Eight posts hold the two plates of a quadcopter apart; 3,200 are needed a year.

- Clear height between the plates: 30 mm.
- At each end an M3 × 8 screw comes through a 2 mm plate into the post. The screws are undone often for repairs.
- On the front pair, a camera holder is pushed along by hand and must stay where it is put. Its spring rings have a bore of 4.95 mm.
- On the rear pair, an antenna holder with 5.3 mm bores must slide on freely.
- Each post bears up to 9 N along its length in flight. Crashes load it sideways.
- The plates' edges are 4 mm from the post's axis, and the post should not stand out past them.
- Every gram counts.

The rings and the sleeves both ask for an outside between 4.95 and 5.3 mm. I turn the post from 5 mm bar and knurl it, which raises the crests to 5.2 mm: 0.25 mm of interference for the spring rings, 0.1 mm of play for the sleeves.

That diameter also leaves 1 mm of wall round the M3 thread. A 4 mm post would leave half of that.

The material is 6061-T6, about 1.2 g a post. The flight load is negligible for it; threads and crashes matter more.

The screws enter 6 mm, so the thread is 7.5 mm deep and the tapping drill runs to 10 mm. The middle 10 mm stays solid. The post is knurled before it is drilled, so the knurling wheel presses on a solid bar. Both ends are faced to 30 mm and have 0.2 mm chamfers.

The model, in OpenSCAD:

```openscad
// Standoff.

$fn = 96;

POST_H = 30;
M3 = 3;
POST_D = 5;
POST_CHAMFER = 0.2;
POST_THREAD = 7.5;
POST_TAP_DRILL = 2.5;
POST_DRILLED = 10;
eps = 0.01;

module post_body() {
    r = POST_D / 2;
    rotate_extrude()
        polygon([
            [0, 0],
            [r - POST_CHAMFER, 0],
            [r, POST_CHAMFER],
            [r, POST_H - POST_CHAMFER],
            [r - POST_CHAMFER, POST_H],
            [0, POST_H]
        ]);
}

module threaded_hole() {
    translate([0, 0, -eps]) {
        cylinder(d = M3, h = POST_THREAD + eps);
        cylinder(d = POST_TAP_DRILL, h = POST_DRILLED + eps);
    }
}

module post() {
    difference() {
        post_body();
        threaded_hole();
        translate([0, 0, POST_H])
            mirror([0, 0, 1])
                threaded_hole();
    }
}

post();
```
